- Joins a spray gun's carrier to a robot's tool flange.
- Datum: centre of the flange's face; depths count away from the robot.
- Flange, ISO 9409-1-50-4-M6: 63 mm across, recess 31.5 mm and 6 mm deep, four M6 threads 10 mm deep on a 50 mm circle at 45°, and a 6 mm pin on the same circle at 0°.
- Carrier: a flat upright whose face stands 31.5 mm to one side of the axis, at 90° from the pin, anticlockwise as seen from the robot. It has two 5.5 mm through holes, 8 mm either side of the middle, at a depth of 6 mm.
- The gun's clamp begins at a depth of 13 mm, and 23 mm off the axis on the side away from the pin. Its edge there is rounded to 2 mm.
- Load: about 2 kg, centred 120 mm off the axis, in every attitude.
- The gun must return to the same spot after removal.
- 30 a year.

For the gun to come back to its place, the plate must locate itself. A pilot of 31.46 mm, 4 mm high, centres it in the recess, and a 6.1 mm hole over the pin sets its angle. The upright's 5.5 mm holes don't locate it: with the M5 screws loose it can turn by 0.5 / 16 = 0.03 rad either way, nearly 4 mm at 120 mm. So the gun comes off with its carrier and the plate, by the four M6 screws and a long 5 mm key, and the M5 screws stay tight.

The plate is 12 mm thick, just short of the clamp. That leaves room for M5 threads in its edge, 10 mm deep at mid-thickness. The upright needs a flat face, so that side is straight with nearly square corners. The opposite corners are rounded to 30.5 mm, which follows the flange.

The load twists the upright by 2 × 9.81 × 0.12 = 2.4 N·m, or about 150 N on each of the two M5 screws, which friction carries. The four M6 heads sit in counterbores 4 mm deep. They stand 2 mm proud, to a depth of 14 mm, and pass the clamp's rounded edge by about 0.5 mm. An M6 × 16 then gets 8 mm of thread in the flange without bottoming. Backing out by those 8 mm, the two heads beside the clamp pass its flank by only 23 − 17.7 − 5 = 0.3 mm, which the play in the M5 holes can use up. So the clamp is held away from them while the M5 screws are tightened, and each of the two is then backed out once to try it. The plate is milled from 6061, the pilot's side first.

The part in CadQuery (millimetres):

```python
"""Tool plate. The origin is the centre of the flange's face; z points to the robot, so depths are negative, x to the pin and y to the upright."""

import math
import cadquery as cq

SLIP = 0.02  # a side, off the shaft: pilots and bonded seats
LEAD = 0.5  # lead-in chamfer

# ISO 9409-1-50-4-M6
FLANGE_R = 31.5
FLANGE_RECESS = 15.75
FLANGE_BOLTS = 25
FLANGE_PIN = 6

TOOL_PLATE = 12
TOOL_PILOT = 4
M6_CLEAR, M6_SEAT, M6_SEAT_DEPTH = 6.6, 11, 4
M5, M5_TAP_DRILL = 5, 4.2
M5_THREAD, M5_DEPTH = 10, 12.5
UPRIGHT_SPOTS = [(side * 8, -TOOL_PLATE / 2) for side in (1, -1)]

plate = (
    cq.Workplane("XY", origin=(0, 0, -TOOL_PLATE))
    .box(2 * FLANGE_R, 2 * FLANGE_R, TOOL_PLATE, centered=(True, True, False))
    .edges("|Z and <Y")
    .fillet(FLANGE_R - 1)
    .edges("|Z and >Y")
    .fillet(2)
)

pilot = (
    cq.Workplane("XY")
    .circle(FLANGE_RECESS - SLIP)
    .extrude(TOOL_PILOT)
    .faces(">Z")
    .edges()
    .chamfer(LEAD)
)
plate = plate.union(pilot)

# Flange bolts, with their heads seated in the tool's side, and the pin
plate = (
    plate.faces("<Z")
    .workplane(origin=(0, 0, -TOOL_PLATE))
    .polarArray(FLANGE_BOLTS, 45, 360, 4)
    .cboreHole(M6_CLEAR, M6_SEAT, M6_SEAT_DEPTH)
    .copyWorkplane(cq.Workplane("XY"))
    .pushPoints([(FLANGE_BOLTS, 0)])
    .hole(FLANGE_PIN + 0.1)
)

# Blind tapped holes for the upright, with their drill points
for x, z in UPRIGHT_SPOTS:
    tapped = (
        cq.Workplane("XY", origin=(x, FLANGE_R, z))
        .polyline([
            (0, 0),
            (M5 / 2, 0),
            (M5 / 2, -M5_THREAD),
            (M5_TAP_DRILL / 2, -M5_THREAD),
            (M5_TAP_DRILL / 2, -M5_DEPTH),
            (0, -M5_DEPTH - M5_TAP_DRILL / 2 / math.tan(math.radians(59))),
        ])
        .close()
        .revolve(360, (0, 0, 0), (0, 1, 0))
    )
    plate = plate.cut(tapped)

result = plate
```
